- Seats a joystick on top of a wheelchair's round armrest and keeps rain out.
- Datum: the armrest's axis.
- Armrest: tube 90 mm outside, with a 33 mm hole in its top.
- Joystick: body 29.9 mm, passing down through the hole; flange 37 mm, whose underside stands 50 mm from the datum.
- Seal ring: 29 mm inside, 2 mm cord, worn on the body just under the flange.
- The joystick is held from inside the armrest, so only the hand's push on the flange comes down here.
- Sun, rain, -5 to 40 °C.
- 100 a year.

A flat flange has to meet a round tube without a gap. The collar is therefore a ring with a flat top and a saddle of 45 mm radius underneath. It is 5 mm high on the tube's crown and 9 mm at the sides.

Printing in PA12 powder forms the saddle directly, with no second clamping. At this quantity a mould would not pay. The collar is bonded to the armrest with sealant, which also closes the joint underneath.

The outside is 37 mm, flush with the flange. The 30.4 mm bore guides the body, which has more room in the armrest's own 33 mm hole.

At the top a recess, 33.1 mm across and 2.7 mm deep, takes the seal ring. It leaves (33.1 - 29.9) / 2 = 1.6 mm for the 2 mm cord, so the ring is squeezed by a fifth against body and collar. The flange shuts it in.

CAD program (build123d, mm):

```python
"""Stick collar. A saddle that is bonded on the armrest with sealant; the joystick's flange shuts an O-ring in its recess."""

from build123d import *

ARM_D = 90
STICK_D = 30
STICK_FLANGE = (37, 7)
STICK_COLLAR_H = 5
STICK_GROOVE = (33.1, 2.7)
DOWN = (Align.CENTER, Align.CENTER, Align.MAX)


def outline(points, radius=0):
    """A closed polygon with rounded corners."""
    if sum(a[0] * b[1] - a[1] * b[0] for a, b in zip(points, [*points[1:], points[0]])) < 0:
        points = points[::-1]
    with BuildSketch() as flat:
        Polygon(*points, align=None)
        if radius:
            fillet(flat.vertices(), radius)
    return flat.sketch


def turned(profile):
    """A piece of revolution about Z from (diameter, z) corners."""
    with BuildPart() as piece:
        with BuildSketch(Plane.XZ):
            add(outline([(d / 2, z) for d, z in profile]))
        revolve(axis=Axis.Z)
    return piece.part


def tube(d, wall, start, end):
    return turned([(d - 2 * wall, start), (d, start), (d, end), (d - 2 * wall, end)])


STICK_SEAT = ARM_D / 2 + STICK_COLLAR_H

with BuildPart() as collar:
    add(tube(STICK_FLANGE[0], (STICK_FLANGE[0] - STICK_D - 0.4) / 2, ARM_D / 3, STICK_SEAT))
    Cylinder(ARM_D / 2, ARM_D, rotation=(90, 0, 0), mode=Mode.SUBTRACT)
    with Locations((0, 0, STICK_SEAT)):
        Cylinder(STICK_GROOVE[0] / 2, STICK_GROOVE[1], align=DOWN, mode=Mode.SUBTRACT)

result = collar.part
```
